- Job: holds the three terminals of a mains plug in their pattern while soft PVC is moulded round them, and in use afterwards.
- Datum: the plug's face and the cable's axis.
- Terminals: two upright blades, 6.35 x 1.5 mm, centred 6.35 to either side and 4.5 below the axis; one round pin, 4.75 across, 7.4 above it.
- All three are pushed in from behind until their stops meet this part 5.5 mm behind the face. The stops are 7.8 mm high on the blades and 5.8 across on the pin.
- The plug is 22 mm wide and reaches 13 above and 11.5 below the axis. PVC must cover this part on all sides, in front too.
- Load: 44 N forward on each terminal.
- It separates live poles at 125 V and meets PVC melt.
- 2,000,000 a year.

The part must be stiff, insulating and unharmed by PVC melt, so it is injection moulded in flame-retardant PA6.

It is a plate 3.2 mm thick, which leaves 2.3 mm of PVC between it and the plug's face. The openings are 0.1 mm smaller than the terminals, for a press fit that holds them during moulding. Chamfers of 0.3 mm at the rear lead them in.

The outline follows the three terminals: a bar 17 mm wide round the blades, with a stem up to a ring round the pin. That keeps at least about 1.1 mm of wall round every opening, ahead of its chamfer, and leaves the rest of the section to the PVC. Outer corners have 2 mm radii, except where the stem runs into the ring. The sides have 1° of draft toward the front, so the plate leaves a mould parted at its rear face.

CAD program (CadQuery, mm):

```python
"""Bridge."""

import cadquery as cq

DRAFT = 0.5
BLADE_W = 6.35
BLADE_T = 1.5
BLADE_PITCH = 12.7
BLADE_Z = -4.5
PIN_D = 4.75
PIN_OFFSET = 11.9
PIN_Z = BLADE_Z + PIN_OFFSET
BRIDGE_X, BRIDGE_T, BRIDGE_W, BRIDGE_WALL, BRIDGE_R, PRESS, LEAD_IN = -5.5, 3.2, 17, 1.3, 2, 0.1, 0.3


def across(x):
    """The plane at x, with y to the right and z up."""
    return cq.Workplane("YZ", origin=(x, 0, 0))


def bridge_blank():
    side = BRIDGE_W / 2
    bottom = BLADE_Z - BLADE_W / 2 - BRIDGE_WALL
    shoulder = BLADE_Z + BLADE_W / 2 + BRIDGE_WALL
    neck = PIN_D / 2 + BRIDGE_WALL
    r = BRIDGE_R
    return (
        across(BRIDGE_X)
        .moveTo(-side + r, bottom)
        .lineTo(side - r, bottom)
        .tangentArcPoint((side, bottom + r), relative=False)
        .lineTo(side, shoulder - r)
        .tangentArcPoint((side - r, shoulder), relative=False)
        .lineTo(neck + r, shoulder)
        .tangentArcPoint((neck, shoulder + r), relative=False)
        .lineTo(neck, PIN_Z)
        .threePointArc((0, PIN_Z + neck), (-neck, PIN_Z))
        .lineTo(-neck, shoulder + r)
        .tangentArcPoint((-neck - r, shoulder), relative=False)
        .lineTo(-side + r, shoulder)
        .tangentArcPoint((-side, shoulder - r), relative=False)
        .lineTo(-side, bottom + r)
        .tangentArcPoint((-side + r, bottom), relative=False)
        .close()
        .extrude(BRIDGE_T, taper=2 * DRAFT)
    )


def make_bridge():
    blades = (
        across(BRIDGE_X)
        .pushPoints([(BLADE_PITCH / 2, BLADE_Z), (-BLADE_PITCH / 2, BLADE_Z)])
        .rect(BLADE_T - PRESS, BLADE_W - PRESS)
        .extrude(BRIDGE_T)
    )
    pin = across(BRIDGE_X).center(0, PIN_Z).circle((PIN_D - PRESS) / 2).extrude(BRIDGE_T)
    bridge = bridge_blank().cut(blades).cut(pin)
    openings = bridge.faces("<X").val().innerWires()
    return bridge.newObject(openings).edges().chamfer(LEAD_IN)


result = make_bridge()
```
